This part carries the pull in the lifting handle of a wearable leg trainer. A plastic grip surrounds it; a shackle holds it at each end.

Datum: centre of the left shackle's bar; x to the right, z up.

- Right shackle's bar at (144, −11). Both bars are 4 mm thick, with 21 mm of width inside the shackle.
- Between them the grip's line rises through corners at about (3, 34), (88, 53) and (117, 25), all rounded.
- The grip's passage is 20.6 mm wide and 3.6 mm high. A slit along its top lets the finished part be tucked in.
- Load: 300 N up on the grip, up to 240 N at one shackle.
- Must not fray, or slip out of either shackle.
- 23 needed each year.

Webbing, 20 mm wide and 1.5 mm thick, fits the shackles with 1 mm to spare. The laser that cuts it to length also seals its ends against fraying, and a warm form sets the folds.

One length runs along the top of the handle, round both bars and back underneath, so the handle is double from eye to eye. At 240 N the two layers carry 240 / (2 × 20 × 1.5) = 4 MPa. In the gap where the tails meet, the top layer carries the pull alone, at up to 240 / (20 × 1.5) = 8 MPa, and the webbing must be judged by that.

The tails meet beneath the top layer with a 2 mm gap. That place is off centre, yet even the shorter tail lies along the strap for 65 mm or more, which gives length for box stitching. A short lap near each eye would put the whole pull on a few stitches.

Two layers and the seam make 3.4 mm, which fits the 3.6 mm passage.

The model, in build123d:

```python
"""Handle strap. Doubled from eye to eye: each tail is box-stitched under the strap over 65 or more.

Drawn in x and y, where y is the brief's z; the webbing's width lies along z.
The brief's datum, the centre of the left shackle's bar, is at (-64.3, 265.4) here.
"""

import cmath
import math
from build123d import *

YOKE_LOOP = (68, 254)
LOOP_ANGLES = (72, 0)
WEB_W = 20
WEB_T = 1.5
SHACKLE_REACH = 12
SHACKLE_BOW = 4
SEAM = 0.4
HANDLE_ARCH = [(-61, 299, 12), (24, 318, 42), (53, 290, 90)]
TAILS_MEET = 45
SHACKLE_FOLD = (SHACKLE_BOW + WEB_T) / 2


def trace(corners, closed):
    """Lines and arcs through corners (u, v) or (u, v, radius): a list of (start, heading, length, turn in radians)."""
    spots, count, bends = [complex(*c[:2]) for c in corners], len(corners), []
    for k, corner in enumerate(corners):
        before, after = spots[k] - spots[k - 1], spots[(k + 1) % count] - spots[k]
        end = not closed and k in (0, count - 1)
        turn = 0 if end else math.atan2((after / before).imag, (after / before).real)
        radius = corner[2] if len(corner) > 2 and abs(turn) > 0.002 else 0
        bends.append((radius, turn, radius * abs(math.tan(turn / 2))))
    steps = []
    for k in range(count if closed else count - 1):
        way = spots[(k + 1) % count] - spots[k]
        radius, turn, cut = bends[(k + 1) % count]
        straight, way = abs(way) - bends[k][2] - cut, way / abs(way)
        assert straight > -1e-6, f"the radii at {corners[k]} and the next corner overlap by {-straight:.2f}"
        if straight > 1e-6:
            steps.append((spots[k] + way * bends[k][2], way, straight, 0))
        if cut > 1e-9:
            steps.append((spots[(k + 1) % count] - way * cut, way, radius * abs(turn), turn))
    return steps


def on_step(step, s, right=0):
    """The point s along one step of a trace, and so far to its right."""
    start, way, length, turn = step
    swing = complex(math.cos(turn * s / length), math.sin(turn * s / length))
    spot = start + (way * (swing - 1) / 1j * length / turn if turn else way * s) - 1j * way * swing * right
    return spot.real, spot.imag


def on_trace(steps, s, right=0):
    for step in steps[:-1]:
        if s <= step[2]:
            return on_step(step, s, right)
        s -= step[2]
    return on_step(steps[-1], s, right)


def trace_edges(steps, right=0):
    spots = [[on_step(step, step[2] * f, right) for f in (0, 0.5, 1)] for step in steps]
    return [Edge.make_three_point_arc(a, m, b) if step[3] else Edge.make_line(a, b) for step, (a, m, b) in zip(steps, spots)]


def inset(corners, by):
    """The corners of the outline that lies so far to the left: inside, if they run counter-clockwise."""
    spots, out = [complex(*c[:2]) for c in corners], []
    for k, corner in enumerate(corners):
        a, b = spots[k] - spots[k - 1], spots[(k + 1) % len(spots)] - spots[k]
        a, b = a / abs(a), b / abs(b)
        spot = spots[k] + 1j * (a + b) * by / (1 + (b / a).real)
        out.append((spot.real, spot.imag, max(corner[2] - math.copysign(1, (b / a).imag) * by, 0.5) if len(corner) > 2 else 0))
    return out


def beside(path, right):
    """The open path that runs so far to the right of another."""
    steps = trace(path, False)
    return [on_trace(steps, 0, right), *inset(path, -right)[1:-1], on_trace(steps, length_of(path), right)]


def toward(a, b, distance):
    way = complex(b[0] - a[0], b[1] - a[1])
    spot = complex(*a[:2]) + way / abs(way) * distance
    return spot.real, spot.imag


def round_bar(start, bar, end, radius, turn):
    """The two corners that take a strap from start round a loop's bar, to the left (1) or right (-1), and on to end."""
    bar, ways = complex(*bar), []
    for reach, side in ((bar - complex(*start[:2]), -turn), (complex(*end[:2]) - bar, turn)):
        ways.append(reach / abs(reach) * cmath.exp(1j * side * math.asin(radius / abs(reach))))
    quarter = (turn * cmath.phase(ways[1] / ways[0])) % math.tau / 4
    corners = [bar - 1j * turn * ways[0] * cmath.exp(1j * turn * quarter * k) * radius / math.cos(quarter) for k in (1, 3)]
    return [(corner.real, corner.imag, radius) for corner in corners]


def eye(start, bar, radius, turn, thickness, length, tail):
    """The corners of a strap's end that goes round a loop's bar, closes on itself so far from it, and is sewn down over its tail."""
    reach = complex(*bar) - complex(*start[:2])
    way = reach / abs(reach) * cmath.exp(-1j * turn * math.asin(radius / abs(reach)))
    neck, end = (complex(*bar) + way * complex(-back, turn * (thickness + SEAM - radius)) for back in (length, length + tail))
    return [*round_bar(start, bar, (neck.real, neck.imag), radius, turn), (neck.real, neck.imag, 8), (end.real, end.imag)]


def length_of(path):
    return sum(step[2] for step in trace(path, False))


def polar(radius, angle):
    return radius * math.cos(math.radians(angle)), radius * math.sin(math.radians(angle))


def band(path, inner, outer, smooth=False):
    """The face between two lines beside a path; outer lies to its right."""
    steps, total = trace(path, False), length_of(path)
    if smooth:
        sides = [Edge.make_spline([on_trace(steps, total * k / 40, t) for k in range(41)]) for t in (inner, outer)]
    else:
        sides = trace_edges(steps, inner) + trace_edges(steps, outer)
    return Face(Wire(sides + [Edge.make_line(on_trace(steps, s, inner), on_trace(steps, s, outer)) for s in (0, total)]))


def layer(z0, z1, face, mode=Mode.ADD):
    """Extrudes a face drawn in x and y from z0 to z1."""
    extrude(Pos(0, 0, z0) * face, amount=z1 - z0, dir=(0, 0, 1), mode=mode)


def strip(path, thickness, z0, z1):
    """A strap or sheet of one width, bent along a path."""
    layer(z0, z1, band(path, -thickness / 2, thickness / 2))


YOKE_LOOPS = [(way * YOKE_LOOP[0], YOKE_LOOP[1]) for way in (-1, 1)]
HANDLE_BARS = [(x + polar(SHACKLE_REACH, angle)[0], z + polar(SHACKLE_REACH, angle)[1]) for (x, z), angle in zip(YOKE_LOOPS, LOOP_ANGLES)]
HANDLE_EYES = [eye(HANDLE_ARCH[end], HANDLE_BARS[end], SHACKLE_FOLD, turn, WEB_T, 9, 1)[:-1] for end, turn in ((0, 1), (-1, -1))]
HANDLE_LINE = [HANDLE_EYES[0][0], *HANDLE_ARCH, HANDLE_EYES[1][0]]
HANDLE_TAILS = beside(HANDLE_LINE, WEB_T + SEAM)[1:-1]
HANDLE_PATH = [toward(*HANDLE_TAILS[:2], TAILS_MEET - 1), HANDLE_TAILS[0], *HANDLE_EYES[0][::-1], *HANDLE_ARCH, *HANDLE_EYES[1], *HANDLE_TAILS[:0:-1], toward(*HANDLE_TAILS[:2], TAILS_MEET + 1)]

with BuildPart() as strap:
    strip(HANDLE_PATH, WEB_T, -WEB_W / 2, WEB_W / 2)

result = strap.part
```
